Joins a gearmotor to a magnet unit and carries the stops that limit its turn. z = 0 is the flange's underside, up positive; mm, angles from +x.

- Bearing cap below: Ø25.96 spigot, 1 high. M2.5 screws pass down at x ±12, y ±14.2. A 2 mm dowel at (13.3, 10.9) stands up to 3.0.
- Stop arm: turns at up to 12 radius, from 1.9 to 4.9.
- Two 3 mm stop pins, 11 from the axis at −136.7° and 144.7°, reaching down to 1.9. Each takes 212 N.
- Gearbox face at 12: Ø12.96 pilot, 2 long; three M2.5 threads, 6 deep, on a 20 circle at 60°, 180° and 300°. Torque 1.6 Nm.
- Two sensor boards, 10 wide, stand against it at y ±15.1, each with an M2 screw at z 9.
- It must enter a 31.1 × 38.1 socket.
- Annual quantity: 200.

This flange is a 12 mm plate with a chamber in its lower half. The chamber, 26 mm across and 6 mm deep, fits over the cap's spigot and gives the stop arm 1 mm all round and 1.1 mm above. The 6 mm left over it holds the pressed stop pins along 5.9 mm.

The gearbox screws go in from the chamber, before the flange is mounted. Their heads sit in 2.7 mm counterbores, so they stay out of the arm's way, and an M2.5 × 8 reaches 4.7 mm into the gearbox.

The outline is 30.6 × 35.6 mm, with a flat-bottomed notch on each y side where a sensor board lies against the metal. The dowel hole is blind, so the dowel cannot climb out.

It is milled from 6061. Chamber, gearbox bore, outline and all upright holes are cut in one set-up, which keeps the motor in line with the bearing and the pins true to the dowel. Only the two sensor threads need a jig.

The part in build123d (millimetres):

```python
"""Motor flange."""

import math
from build123d import *

PITCH = {2: 0.4, 2.5: 0.45, 3: 0.5, 4: 0.7, 6: 1}
CLEAR = {2: 2.2, 2.5: 2.7, 3: 3.4, 4: 4.5, 6: 6.6}
LEAD_IN = 0.3
PRESS = 0.02
HOUSING_TOP = 38.1
HOUSING_R = 4.5
STACK_X = 12
STACK_Y = 14.2
CLOCK_AT = (13.3, 10.9)
CLOCK_D = 2
CLOCK_DEPTH = 4
CLOCK_HOLE_D = 2.1
DEAD_CENTRE, PAST_CENTRE = 180, 8
STROKE = DEAD_CENTRE + PAST_CENTRE
ARM_W = 13
STOP_PIN_D = 3
STOP_PIN_R = 11
PLATE_W, PLATE_L = 30.6, 35.6
CAP_T = 3
FLANGE_T, CHAMBER_D, CHAMBER_H = 12, 26, 6
GEAR_PILOT_D = 13
GEAR_PCD = 20
GEAR_SCREW_ANGLES, GEAR_CBORE_D, GEAR_CBORE = (60, 180, 300), 5, 2.7
LEG_W = 10
LEG_Y = 15.1
LEG_PLAY = 0.4
LEG_SCREW_Z = 50.1
LEG_THREAD = 4.5
LEG_SEAT_R = 1.7


def polar(radius, angle):
    return radius * math.cos(math.radians(angle)), radius * math.sin(math.radians(angle))


def corners(x, y):
    return [(x, y), (-x, y), (-x, -y), (x, -y)]


FLANGE_Z = HOUSING_TOP + CAP_T
STACK_SCREWS = corners(STACK_X, STACK_Y)
GEAR_SCREWS = [polar(GEAR_PCD / 2, a) for a in GEAR_SCREW_ANGLES]
STOP_ANGLE = math.degrees(math.asin((ARM_W + STOP_PIN_D) / 2 / STOP_PIN_R))
STOP_PINS = [polar(STOP_PIN_R, a - 90) for a in (-STOP_ANGLE, STROKE + STOP_ANGLE)]
BELOW = (Align.CENTER, Align.CENTER, Align.MAX)


def pole_face(side, x, y, z):
    """A plane that looks out of the -y (-1) or +y (1) side, y from the axis."""
    return Plane((x, side * y, z), x_dir=(-side, 0, 0), z_dir=(0, side, 0))


def at_height(points, z):
    return [Pos(x, y, z) for x, y in points]


def blind(d, depth):
    Cylinder(d / 2, depth, align=BELOW, mode=Mode.SUBTRACT)


def core_depth(d, thread):
    return thread + 2 * PITCH[d]


def tapped(d, thread):
    blind(d, thread)
    blind(d - PITCH[d], core_depth(d, thread))


def sink(d):
    Cone(0, d / 2, d / 2, align=BELOW, mode=Mode.SUBTRACT)


def plate_outline():
    """The flange's outline, with a seat on each y side for a sensor board."""
    with BuildSketch() as outline:
        RectangleRounded(PLATE_W, PLATE_L, HOUSING_R)
        with Locations((0, -LEG_Y - LEG_W / 2), (0, LEG_Y + LEG_W / 2)):
            RectangleRounded(LEG_W + LEG_PLAY + 2 * LEG_SEAT_R, LEG_W, LEG_SEAT_R, mode=Mode.SUBTRACT)
    return outline.sketch


with BuildPart() as flange:
    extrude(plate_outline(), FLANGE_T, dir=(0, 0, 1))
    Hole(GEAR_PILOT_D / 2)
    with Locations(Rot(180, 0, 0)):
        blind(CHAMBER_D, CHAMBER_H)
    ends = flange.faces().filter_by(Plane.XY).sort_by(Axis.Z)
    chamfer([e for face in (ends[0], ends[-1]) for e in face.inner_wires()[0].edges()], LEAD_IN)
    with Locations(*STACK_SCREWS, *GEAR_SCREWS):
        Hole(CLEAR[2.5] / 2)
    with Locations(*at_height(GEAR_SCREWS, CHAMBER_H + GEAR_CBORE)):
        blind(GEAR_CBORE_D, GEAR_CBORE)
    with Locations(*STOP_PINS):
        Hole((STOP_PIN_D - PRESS) / 2)
    with Locations(Pos(*CLOCK_AT) * Rot(180, 0, 0)):
        blind(CLOCK_HOLE_D, CLOCK_DEPTH)
        sink(CLOCK_D + 2 * LEAD_IN)
    with Locations(*[pole_face(side, 0, LEG_Y, LEG_SCREW_Z - FLANGE_Z) for side in (-1, 1)]):
        tapped(2, LEG_THREAD)

result = flange.part
```
